Our 10 kW, 2.45 GHz waveguide feeds a coaxial line below it. This part joins the line's inner conductor to the guide's upper wall.

Datum is the top of the plate over the guide. Plate and wall share a Ø46 bore, down to the wall's inner face at −21.4 mm. The plate has six M6 threads on Ø86, the first 30° from the guide's cross direction. Bolt heads, sunk flush, begin 58.8 mm from the axis.

The Ø26 conductor passes right through. Its shoulder pushes up through a shim, Ø32 × 26.8, whose top lies at −41.4. A disc spring, 56 × 28.5 × 3, stands at +53.7 and pushes down with 6.2 kN. A canted-coil ring, 3 mm wide and 2.6 high as fitted, takes the current into the wall's bore.

Avoid an abrupt step in the field. 100 a year.

The spring and the shim squeeze this part with 6.2 kN, while microwave current runs over its lower end. Aluminium 6061-T6 conducts well and is strong enough, and every main surface can be turned about one axis.

Below the wall it tapers over 20 mm from Ø45.9 to Ø34. Without the taper, the conductor's Ø32 shoulder would meet the Ø46 bore in a 7 mm step.

The shim presses on the tip with 6200 / (π/4 × (32² − 26.8²)) = 26 N/mm², about a tenth of the alloy's yield strength.

The contact ring's groove has a root of 46 − 2 × 2.6 = 40.8 mm. It lies 3.5 mm above the wall's inner face, so the current crosses there and not at the flange. The section inside it carries 6200 / 772 = 8 N/mm².

A Ø100 × 9 flange takes the six screws. Above it, a Ø72 boss holds the spring in a Ø56.5 recess, 3.3 mm deep, which centres it.

CAD program (CadQuery, mm):

```python
"""Converter cone."""

import cadquery as cq

CONTACT_COIL = 3
CONTACT_SQUEEZE = 0.4
CONTACT_GROOVE = 3.4
COAX_BORE = 46
CONTACT_IN = 3.5
CONDUCTOR_D = 26
CONE_TOP = 1527
CONE_FLANGE_T = 9
CONE_SCREWS = 86
CONE_DROP = 20
DISC_SPRING = (56, 28.5, 3)
DISC_SPRING_SINK = 3.3
GUIDE_Z = 1427
GUIDE_BORE = (86.36, 43.18)
GUIDE_H = 62
UPPER_SADDLE_T = 12
SADDLE_TOP = GUIDE_Z + GUIDE_H / 2 + UPPER_SADDLE_T

CONE_CONTACT_Z = GUIDE_Z + GUIDE_BORE[1] / 2 + CONTACT_IN


def contact_root(track):
    """The groove of a contact ring that presses on a track of that diameter."""
    return track - 2 * (CONTACT_COIL - CONTACT_SQUEEZE)


def contact_groove(track, z):
    return (
        cq.Workplane("XY", origin=(0, 0, z - CONTACT_GROOVE / 2))
        .circle(track / 2)
        .circle(contact_root(track) / 2)
        .extrude(CONTACT_GROOVE)
    )


wall = GUIDE_Z + GUIDE_BORE[1] / 2 - SADDLE_TOP
top, r = CONE_TOP - SADDLE_TOP, CONDUCTOR_D / 2 + 0.05

screw_holes = (
    cq.Workplane("XY")
    .polarArray(CONE_SCREWS / 2, 30, 360, 6)
    .circle(6.6 / 2)
    .extrude(CONE_FLANGE_T)
)
spring_seat = (
    cq.Workplane("XY", origin=(0, 0, top - DISC_SPRING_SINK))
    .circle((DISC_SPRING[0] + 0.5) / 2)
    .extrude(DISC_SPRING_SINK)
)

cone = (
    cq.Workplane("XZ")
    .polyline([
        (r, wall - CONE_DROP), (17, wall - CONE_DROP),
        (COAX_BORE / 2 - 0.05, wall), (COAX_BORE / 2 - 0.05, 0),
        (50, 0), (50, CONE_FLANGE_T), (36, CONE_FLANGE_T),
        (36, top - 1), (35, top), (r, top),
    ])
    .close()
    .revolve(360, (0, 0, 0), (0, 1, 0))
    .cut(screw_holes)
    .cut(contact_groove(COAX_BORE, CONE_CONTACT_Z - SADDLE_TOP))
    .cut(spring_seat)
)

result = cone
```
